- Holds the electronics in the back of a ride-on robot, upright behind a cover.
- Datum: its middle; u sideways, v up.
- It goes in through an opening of 180 x 268 mm, centred on the datum, and lies flat on a plastic wall.
- Four M6 bolts at u = ±60, v = -112 and -4 run through it into the wall; they also clamp two body shells together.
- Control board: 160 x 112 mm, centred at v = 66, on four press-in standoffs of 4.2 mm at u = ±75, v = 15 and 117.
- Sound unit at u = 36 and radio at u = -40, each with M3 screws at v = -41 and -79, driven from the front. The screws are 8 mm long and the units' flanges 3.5 mm thick, so the tips stand out 1.5 mm behind the tray, in 6 mm holes in the wall.
- Load: under 0.5 kg of electronics, and the bolts' pull. Dry, some condensation.
- 150 a year.

The electronics weigh little; the bolts decide the thickness. A flat 3 mm steel plate spreads the pull of four M6 bolts over the plastic wall. It also gives the M3 screws six turns of thread, so no nuts are needed behind a plate that lies on a wall.

At 172 x 256 mm it passes the opening with 4 mm at each side and 6 above and below. Corners of 6 mm radius don't catch on the plastic.

All the holes are in one flat blank, so it is cut by laser and never bent: four of 6.6 mm for the bolts, four of 4.2 for the standoffs, and four tapped M3. The upper bolts sit between the control board and the small units, where a socket still reaches them. Galvanised sheet needs no paint, which would clog the threads and the press fits.

The model, in CadQuery:

```python
"""Board tray."""

import cadquery as cq


def both(points, axis=0):
    """The points and their mirror images."""
    return [*points, *(tuple(-v if i == axis else v for i, v in enumerate(p)) for p in points)]


def corners_of(u, v):
    return both(both([(u, v)]), 1)


PANEL_SIZE = (172, 256)
PANEL_T = 3
PANEL_BOLTS = both([(60, -112), (60, -4)])
BOARD_V = 66
BOARD_SCREWS = corners_of(75, 51)
MODULES = {"sound": (36, 70, 16), "radio": (-40, 40, 12)}  # across the tray, width, height
MODULE_V = -60

MODULE_SCREWS = both([(0, 19)], 1)
PANEL_TAPPED = [(x + u, MODULE_V + v) for x, _, _ in MODULES.values() for u, v in MODULE_SCREWS]
STANDOFFS = [(u, v + BOARD_V) for u, v in BOARD_SCREWS]

result = (
    cq.Workplane("XY")
    .box(*PANEL_SIZE, PANEL_T, centered=(True, True, False))
    .edges("|Z")
    .fillet(6)
    .faces(">Z")
    .workplane(origin=(0, 0, PANEL_T))
    .pushPoints(PANEL_BOLTS)
    .hole(6.6)
    .pushPoints(STANDOFFS)
    .hole(4.2)
    .pushPoints(PANEL_TAPPED)
    .hole(3)
)
```
